Two box-shaped fixtures on a training bench each carry an upright spindle, joined by a belt. This part closes the box and holds the spindle's bearing unit. Two per bench, 120 a year.

Datum: the spindle's axis and the top face; x along the belt, y to the rear.
- Walls, 160 mm wide: inner faces at y = -85 and +125. Their M4 screws come in at x = -60, 0 and 60, 6 mm below the top.
- Bearing unit below: 70 mm flange, four M5 threads on a 54 mm circle at 45°. Its 22 mm sleeve turns and passes upward.
- Belt cover above, 100 mm wide in x: M4 screws at (-40, -62.5) and (40, 62.5).
- Floor bolts at (-70, -65) and (70, 95) are loosened with a key from above to tension the belt.
- Belt pull: 250 N along x, 20 mm above the top.

The plate has to take threads in its edges, and that sets its thickness. With 12 mm, an M4 thread at mid-height keeps 4 mm of metal above and below. I cut it from 6061 by laser, 160 x 210 mm, so that it fills the space between the walls and ties them together. Three M4 threads, 11.5 mm deep, go into its front edge and three into its rear edge.

A 30 mm hole lets the turning sleeve through with 4 mm to spare all round. Four countersunk M5 screws draw the bearing unit up against the underside and leave the top flat under the belt. Two M4 threads hold the cover.

The two 9 mm holes near opposite corners are for the key to the floor bolts. They lie outside the cover, so the belt can be tensioned with the cover on. The belt pulls along the walls' width, in which they are stiff.

CAD program (build123d, mm):

```python
"""Fixture top. The origin is the middle of the plate's underside: the spindle's axis stands at y = -20, and the top face lies at z = 12."""

import math
from collections import namedtuple
from types import SimpleNamespace as Sizes
from build123d import *

PITCH = {2: 0.4, 2.5: 0.45, 3: 0.5, 4: 0.7, 5: 0.8, 6: 1, 8: 1.25, 10: 1.5, 12: 1.75}  # ISO metric coarse
TAP_DRILL = {2: 1.6, 2.5: 2.05, 3: 2.5, 4: 3.3, 5: 4.2, 6: 5, 8: 6.8, 10: 8.5, 12: 10.2}
CLEARANCE = {2: 2.4, 2.5: 2.9, 3: 3.4, 4: 4.5, 5: 5.5, 6: 6.6, 8: 9}
SUNK_HEAD = 2.24  # ISO 10642: head over thread diameter
DRILL_POINT = 0.3  # height of a drill's point over its diameter
UP = (0, 0, 1)
DOWN = (0, 0, -1)
EAST = (1, 0, 0)
NORTH = (0, 1, 0)
SOUTH = (0, -1, 0)
Bore = namedtuple("Bore", "at along d depth through tap tap_depth sink ream flat", defaults=(True, 0, 0, 0, False, False))


def sunk(at, along, m, depth, below=0):
    return Bore(at, along, CLEARANCE[m], depth, sink=SUNK_HEAD * m + 2 * below)


def tapped(at, along, m, depth, through=False):
    return Bore(at, along, TAP_DRILL[m], depth + (0 if through else 3 * PITCH[m]), through, m, depth)


def counterbore(at, along, d, depth):
    return Bore(at, along, d, depth, False, flat=True)


def hole_tool(h):
    mouth, lead = (h.tap or h.d) / 2, 0.6
    side = [(h.sink / 2 + 2 * lead, -2 * lead), (mouth, h.sink / 2 - mouth)] if h.sink else [(mouth, -lead)]
    if h.through:
        side += [(mouth, h.depth + lead), (0, h.depth + lead)]
    else:
        side += [(mouth, h.tap_depth), (h.d / 2, h.tap_depth)] * bool(h.tap) + [(h.d / 2, h.depth), (0, h.depth + DRILL_POINT * h.d * (not h.flat))]
    tool = Solid.revolve(Face(Wire.make_polygon([(r, 0, z) for r, z in [(0, side[0][1]), *side]])), 360, Axis.Z)
    return Plane(h.at, z_dir=h.along) * tool


def cut_holes(holes):
    if holes:
        add([hole_tool(h) for h in holes], mode=Mode.SUBTRACT)


def polar(r, angle, z=0):
    return (r * math.cos(math.radians(angle)), r * math.sin(math.radians(angle)), z)


def spaced(count, first=0):
    return [first + 360 * k / count for k in range(count)]


def flat(t, size=None, d=0, outline=None, corner=1, windows=(), rounds=(), holes=()):
    """The sizes of a flat piece: windows are (x, y, width, height, corner), rounds (x, y, diameter); holes are drilled."""
    return Sizes(t=t, size=size, d=d, outline=outline, corner=corner, windows=windows, rounds=rounds, holes=holes)


def blank(p):
    with BuildSketch() as sketch:
        if p.d:
            Circle(p.d / 2)
        else:
            Polygon(*p.outline, align=None) if p.outline else Rectangle(*p.size)
            if p.corner:
                fillet(sketch.vertices(), p.corner)
        for x, y, w, h, r in p.windows:
            with Locations((x, y)):
                RectangleRounded(w, h, r, mode=Mode.SUBTRACT)
        for x, y, d in p.rounds:
            with Locations((x, y)):
                Circle(d / 2, mode=Mode.SUBTRACT)
    return sketch.sketch


HARNESS_D = 4
HARNESS_BEND = 3 * HARNESS_D + 0.5


def clip_sizes(d, reach):
    return Sizes(d=d, wall=d / 4, foot=d / 2, lift=3 * d / 4, reach=reach, w=6.5)


HARNESS_CLIP = clip_sizes(HARNESS_D, 7)
BASE_PCD = 132
BASE_BOLTS, BASE_PINS = spaced(4, 45), spaced(2, 22.5)
BASE_PLATE = Sizes(d=107.6, t=3, recess_d=108, recess=3.5, screws=[polar(49, a)[:2] for a in spaced(3)], socket=16, socket_x=-13)  # carries the arm's socket, out of sight under the base
BASE_LOOP = Sizes(x=2 * HARNESS_BEND, y=2 * HARNESS_BEND + 8)  # on that plate the harness runs out from the axis, through its clip, and round to the socket
BASE_CLIP_THREAD = tapped((BASE_LOOP.x + HARNESS_CLIP.reach, BASE_LOOP.y / 2, BASE_PLATE.t), DOWN, 3, BASE_PLATE.t, True)
CHANGER = Sizes(d=48, length=27, nose_d=20, nose=9, ports=(136, 208, 172), pins=[polar(18, a) for a in spaced(4)])  # ports: the gripper's two, and the release
WIDTH, DEPTH, DECK, HEIGHT = 1500, 1440, 900, 1710
CELL, HALF = 40, 20
CASTOR_HEIGHT, CASTOR_PLATE_T = 103, 12
FRAME_Z = CASTOR_HEIGHT + CASTOR_PLATE_T
POST_LENGTH = DECK - CELL - FRAME_Z
OPENING = POST_LENGTH - 2 * CELL  # between the lower and the upper rails
MID_Z = FRAME_Z + POST_LENGTH / 2
RAIL_Z = (FRAME_Z + HALF, DECK - CELL - HALF)
SIDE_X, FRONT_Y = WIDTH / 2 - HALF, DEPTH / 2 - HALF  # middle lines of the rails
FRONT_RAIL = WIDTH - 4 * CELL
SIDE_RAIL = DEPTH - 2 * CELL
BULKHEAD_Y = -380
LOWER_CROSS_Y = (220, 420)
END_STRIP_T = 3
GUARD_CAP, GUARD_RETURN = 3, 200
GUARD_POST = HEIGHT - DECK - GUARD_CAP
PANE_T = 5
PANE_REACH = 5.5


def pane(length):
    return flat(PANE_T, (length + 2 * PANE_REACH, GUARD_POST - 2 * CELL + 2 * PANE_REACH))


SHEET = 1.5
CATCH = Sizes(d=20, t=6, height=13, post=25, x=24, z=290)  # two magnets bear on the back of each door
CASTOR = Sizes(inset=55, plate=130, top=12, body_d=80, body_x=14, wheel_d=63, wheel_w=30, wheel_x=-40, skirt=7, window=(-58, -34), heading=(20, -25, -10, 0))
CASTOR.axle = (CASTOR.wheel_x, -CASTOR.wheel_w / 2 - 8, CASTOR.wheel_d / 2 - CASTOR_HEIGHT)
CONSOLE = Sizes(at=(250, -716), w=400, lip=42, height=185, slope=45, deep=203, foot=26, screw_x=150, screen=(-50, 101), earth=(-40, 120), stop=(124, 160), buttons=[(x, s) for s in (104, 54) for x in (102, 154)], hole=22.3)
CONSOLE.top_y = (CONSOLE.height - CONSOLE.lip) / math.tan(math.radians(CONSOLE.slope))
CONSOLE.screw_y = CONSOLE.deep + 13
CONSOLE.side = [(CONSOLE.deep + CONSOLE.foot, SHEET), (CONSOLE.deep, SHEET), (CONSOLE.deep, CONSOLE.height), (CONSOLE.top_y, CONSOLE.height), (0, CONSOLE.lip), (0, 0)]
RACK_BASE_T = 8
RACK_TOP_T = 10


def mirrored(x, y=0):
    return [(a * x, b * y) for a in (-1, 1) for b in ((-1, 1) if y else (1,))]


def from_above(spots, m, t):
    return [sunk((x, y, t), DOWN, m, t) for x, y in spots]


def from_below(spots, m, t):
    return [sunk((x, y, 0), UP, m, t) for x, y in spots]


def base_plate(size, posts, bolts, t=RACK_BASE_T, m=6, rounds=()):
    p = flat(t, size, corner=3, rounds=rounds, holes=from_below(posts, m, t) + from_above(bolts, 6, t))
    p.posts, p.bolts, p.m = posts, bolts, m
    return p


def top_plate(base, size=None, d=0, nests=(), more=(), t=RACK_TOP_T, **shape):
    return flat(t, size, d, corner=3, rounds=nests, holes=from_above(base.posts, base.m, t) + list(more), **shape)


def pockets(d, places):
    """Seats in which the flashlight's pieces stand."""
    return [counterbore((x, 0, RACK_TOP_T), DOWN, d, 7) for x in places]


PEDESTAL_T, BASE_TURN = 15, 45
PEDESTAL_BASE = base_plate((200, 200), [polar(62, a)[:2] for a in spaced(4, 45)], mirrored(82, 80) + mirrored(28, 80), 10, 8, [(0, 0, 30)])
SHORT_BASE, LONG_BASE = base_plate((210, 70), mirrored(85), mirrored(45)), base_plate((270, 70), mirrored(114), mirrored(60))
TABLE_BASE = base_plate((215, 165), mirrored(92, 67), mirrored(92, 40))
STAND_BASE = base_plate((160, 120), mirrored(HALF), mirrored(62, 40), 10, 8)
LAMP_NESTS = mirrored(18, 62) + mirrored(55, 62) + mirrored(30) + mirrored(90)
LAMP_HOLDER = Sizes(d=21, tip=14, height=28, spigot_d=12, spigot=8)
WEDGE = Sizes(x=75, w=50, deep=100, height=78, slope=28, bolts=[(0, -30), (0, 30)], screw_s=(-14, 14))
TOOL_X = (-225, -75, 75, 225)
TOOL_Y = -60
FORK = 31
STAND_PIN = Sizes(r=19.75, d=4, proud=6, pressed=8, nose=2.5)  # two at each fork locate the parked tool
TOOL_SENSOR = Sizes(w=10, length=27, t=6, gap=1, screws=(12, 21), lead=3)  # one behind each fork tells that its tool is there; the fork is open as far as its face
TOOL_SENSOR.y = TOOL_Y + CHANGER.d / 2 + TOOL_SENSOR.gap
STAND_TOP = [(280, 60), (-280, 60), (-280, -90), *[p for x in TOOL_X for p in ((x - FORK / 2 - 4, -90), (x - FORK / 2, -82), (x - FORK / 2, TOOL_SENSOR.y), (x + FORK / 2, TOOL_SENSOR.y), (x + FORK / 2, -82), (x + FORK / 2 + 4, -90))], (280, -90)]
FIXTURE = Sizes(w=160, deep=230, height=365, wall=10, slab=12, front=-450, drive_x=-485, chuck_x=-215, axis=95, screw_x=(-60, 0, 60), bolts=[(-70, 30), (70, 190)], key_hole=9)  # the bolts, and the holes over them for the key
FIXTURE.inner = FIXTURE.deep - 2 * FIXTURE.wall
FIXTURE.axis_y = FIXTURE.axis - FIXTURE.deep / 2  # on the top plate
MOTOR = Sizes(square=86, length=80, pitch=69.6, pilot=73, shaft=14, stand_out=37, top=145)
SHELF = Sizes(w=120, deep=145, t=12, screw_x=(-50, 50), gusset=10, drop=50, toe=10, gusset_y=(30, 110), gusset_z=(-10, -42))
SENSOR = Sizes(w=54, z=(208, 278), reach=112, screws=mirrored(22, 26), plug_d=20, window=36, shaft=(190, 298))
HOLDER = Sizes(flange=70, flange_t=8, pcd=54, d=42, short=28, long=62, sleeve=22, spindle=15)
HOLDER.journal = HOLDER.spindle - 0.04  # both shafts slide into their units by hand, and a set screw in the sleeve locks them
COVERS = Sizes(w=100, deep=145, wall=4, drive_height=97, chuck_height=50, screws=mirrored(40, 62.5), slit=(8, 32))
SLAB_SCREWS = [(x, z) for x in FIXTURE.screw_x for z in (FIXTURE.slab / 2, FIXTURE.height - FIXTURE.slab / 2)]
SHELF_Z = MOTOR.top + SHELF.t / 2
GUSSET_X = (SHELF.w - SHELF.gusset) / 2
WALL_OUTLINE = [(-FIXTURE.w / 2, 0), (FIXTURE.w / 2, 0), (FIXTURE.w / 2, FIXTURE.height), (-FIXTURE.w / 2, FIXTURE.height)]
SENSOR_Z = sum(SENSOR.z) / 2
DRIVE_WALL_SCREWS = {"shelf": [(x, SHELF_Z) for x in SHELF.screw_x], "gussets": [(s * GUSSET_X, MOTOR.top + z) for s in (-1, 1) for z in SHELF.gusset_z], "sensor": [(x, SENSOR_Z + z) for x, z in SENSOR.screws]}
SLAB_TAPS = [tapped((x, s * FIXTURE.inner / 2, FIXTURE.slab / 2), (0, -s, 0), 4, 11.5) for x in FIXTURE.screw_x for s in (-1, 1)]
HOLDER_SCREWS = [polar(HOLDER.pcd / 2, a)[:2] for a in spaced(4, 45)]
MOTOR_SCREWS = mirrored(MOTOR.pitch / 2, MOTOR.pitch / 2)
SHELF_AXIS = FIXTURE.axis - FIXTURE.wall - SHELF.deep / 2
FLOOR = Sizes(w=WIDTH - 16, deep=DEPTH - 16, notch=CASTOR.plate - 6, earth=(-600, -540))
FLOOR.screws = {EAST: [*[at for x in (110, 340, 560) for at in mirrored(x, FRONT_Y)], *[(x, y) for x in (-360, 0, 360) for y in (BULKHEAD_Y, *LOWER_CROSS_Y)]],
                NORTH: [at for y in (180, 540) for at in mirrored(SIDE_X, y)]}  # by the way that their slots run
CASTOR_SCREWS = {8: [(HALF, HALF), (3 * HALF, HALF), (HALF, 3 * HALF)], 6: [(110, HALF), (HALF, 110)]}  # from the corner
STOP_BAR = Sizes(w=60, t=3)
REAR = Sizes(w=FRONT_RAIL / 2 + 10, h=OPENING + 60, screw_x=(-290, 0, 290))  # screwed on from outside, to let the controller out
REAR.screws = [(x, z - MID_Z, CLEARANCE[6]) for x in REAR.screw_x for z in RAIL_Z]
SUPPLY = Sizes(inlet=(220, -190), inlet_d=24, switch=(220, 220), earth=(160, -190), inlet_deep=30, switch_deep=52)  # on the left one of the rear panels
PLATES = {
    "Castor plate": flat(CASTOR_PLATE_T, outline=[(0, 0), (CASTOR.plate, 0), (CASTOR.plate, CASTOR.plate), (0, CASTOR.plate)], corner=4,
                         holes=[*[h for m, spots in CASTOR_SCREWS.items() for h in from_below(spots, m, CASTOR_PLATE_T)], tapped((CASTOR.inset, CASTOR.inset, 0), UP, 12, CASTOR_PLATE_T, True)]),
    "Floor": flat(SHEET, outline=[(a * (FLOOR.w / 2 - u * FLOOR.notch), b * (FLOOR.deep / 2 - v * FLOOR.notch)) for a, b in ((1, 1), (-1, 1), (-1, -1), (1, -1)) for u, v in ((0, 1), (1, 1), (1, 0))[::a * b]], corner=2,
                  rounds=[(*FLOOR.earth, CLEARANCE[4]), *[(x, y, CLEARANCE[6]) for spots in FLOOR.screws.values() for x, y in spots]]),
    "Door stop bar": flat(STOP_BAR.t, (STOP_BAR.w, POST_LENGTH - 10), corner=2, rounds=[*[(0, z - MID_Z, CLEARANCE[6]) for z in RAIL_Z], *[(x, z, CLEARANCE[3]) for x, z in mirrored(CATCH.x, CATCH.z)]]),
    "Rear panel": flat(SHEET, (REAR.w, REAR.h), corner=4, rounds=REAR.screws),
    "Supply panel": flat(SHEET, (REAR.w, REAR.h), corner=4, rounds=[*REAR.screws, (*SUPPLY.inlet, SUPPLY.inlet_d + 0.3), (*SUPPLY.switch, CONSOLE.hole), (*SUPPLY.earth, CLEARANCE[4])]),
    "Base plate": flat(BASE_PLATE.t, d=BASE_PLATE.d, rounds=[(BASE_PLATE.socket_x, 0, BASE_PLATE.socket + 0.3)], holes=[*from_below(BASE_PLATE.screws, 3, BASE_PLATE.t), BASE_CLIP_THREAD]),
    "Deck end strip": flat(END_STRIP_T, (DEPTH, CELL)),
    "Side pane": pane(SIDE_RAIL),
    "Return pane": pane(GUARD_RETURN),
    "Console cheek": flat(SHEET, corner=1.6, outline=[(SHEET, 0), (CONSOLE.deep - SHEET, 0), (CONSOLE.deep - SHEET, CONSOLE.height - SHEET),
                                                      (CONSOLE.top_y + SHEET * math.tan(math.radians(CONSOLE.slope / 2)), CONSOLE.height - SHEET), (SHEET, CONSOLE.lip - SHEET * math.tan(math.radians(45 - CONSOLE.slope / 2)))]),
    "Pedestal base": PEDESTAL_BASE,
    "Pedestal top": top_plate(PEDESTAL_BASE, d=160, nests=[(0, 0, 50)], t=PEDESTAL_T, more=[*[tapped(polar(BASE_PCD / 2, a + BASE_TURN, PEDESTAL_T), DOWN, 8, PEDESTAL_T, True) for a in BASE_BOLTS],
                                                                                           *[Bore(polar(BASE_PCD / 2, a + BASE_TURN, PEDESTAL_T), DOWN, 7.97, PEDESTAL_T, ream=True) for a in BASE_PINS]]),
    "Short rack base": SHORT_BASE,
    "Short rack top": top_plate(SHORT_BASE, (210, 70), more=pockets(24, (-54, -18, 18, 54))),
    "Long rack base": LONG_BASE,
    "Long rack top": top_plate(LONG_BASE, (280, 70), more=pockets(20, (-75, -25, 25, 75))),
    "Table base": TABLE_BASE,
    "Chute table top": top_plate(TABLE_BASE, TABLE_BASE.size, more=from_below([(WEDGE.x + x, y) for x, y in WEDGE.bolts], 6, RACK_TOP_T)),
    "Round table top": top_plate(TABLE_BASE, d=280, nests=[(x, y, LAMP_HOLDER.spigot_d + 0.4) for x, y in LAMP_NESTS]),
    "Tool stand base": STAND_BASE,
    "Tool stand top": top_plate(STAND_BASE, outline=STAND_TOP, more=[Bore((x + s * STAND_PIN.r, TOOL_Y, RACK_TOP_T), DOWN, STAND_PIN.d - 0.02, RACK_TOP_T, ream=True) for x in TOOL_X for s in (-1, 1)]
                                + [tapped((x, TOOL_SENSOR.y + y, RACK_TOP_T), DOWN, 3, RACK_TOP_T, True) for x in TOOL_X for y in TOOL_SENSOR.screws]),
    "Fixture base": flat(FIXTURE.slab, (FIXTURE.w, FIXTURE.inner), holes=SLAB_TAPS + from_above([(x, y - FIXTURE.deep / 2) for x, y in FIXTURE.bolts], 6, FIXTURE.slab)),
    "Fixture top": flat(FIXTURE.slab, (FIXTURE.w, FIXTURE.inner), rounds=[(0, FIXTURE.axis_y, HOLDER.sleeve + 8)],
                        holes=[*SLAB_TAPS, *[Bore((x, y - FIXTURE.deep / 2, FIXTURE.slab), DOWN, FIXTURE.key_hole, FIXTURE.slab) for x, y in FIXTURE.bolts],
                               *from_above([(x, y + FIXTURE.axis_y) for x, y in HOLDER_SCREWS], 5, FIXTURE.slab), *[tapped((x, y + FIXTURE.axis_y, FIXTURE.slab), DOWN, 4, FIXTURE.slab, True) for x, y in COVERS.screws[::3]]]),
    "Window wall": flat(FIXTURE.wall, outline=WALL_OUTLINE, windows=[(0, 185, 92, 236, 3)], holes=from_above(SLAB_SCREWS, 4, FIXTURE.wall)),
    "Drive wall": flat(FIXTURE.wall, outline=WALL_OUTLINE, windows=[(0, 105, 92, 76, 3)], rounds=[(0, SENSOR_Z, SENSOR.window)], holes=from_above(SLAB_SCREWS + sum(DRIVE_WALL_SCREWS.values(), []), 4, FIXTURE.wall)),
    "Motor shelf": flat(SHELF.t, (SHELF.w, SHELF.deep), rounds=[(0, SHELF_AXIS, MOTOR.pilot + 0.3)],
                        holes=[*[tapped((x, -SHELF.deep / 2, SHELF.t / 2), NORTH, 4, 11.5) for x in SHELF.screw_x], *from_above([(x, y + SHELF_AXIS) for x, y in MOTOR_SCREWS], 6, SHELF.t),
                               *from_above([(s * GUSSET_X, SHELF.gusset_y[0] - SHELF.deep / 2) for s in (-1, 1)], 4, SHELF.t)]),
    "Shelf gusset": flat(SHELF.gusset, outline=[(0, 0), (0, -SHELF.drop), (12, -SHELF.drop), (SHELF.deep, -SHELF.toe), (SHELF.deep, 0)],
                         holes=[*[tapped((0, z, SHELF.gusset / 2), EAST, 4, 11.5) for z in SHELF.gusset_z], tapped((SHELF.gusset_y[0], 0, SHELF.gusset / 2), SOUTH, 4, 9.5)]),
}
p = PLATES["Fixture top"]

outline = blank(p)
with BuildPart() as piece:
    extrude(outline, amount=p.t, dir=UP)
    cut_holes(p.holes)

result = piece.part
```
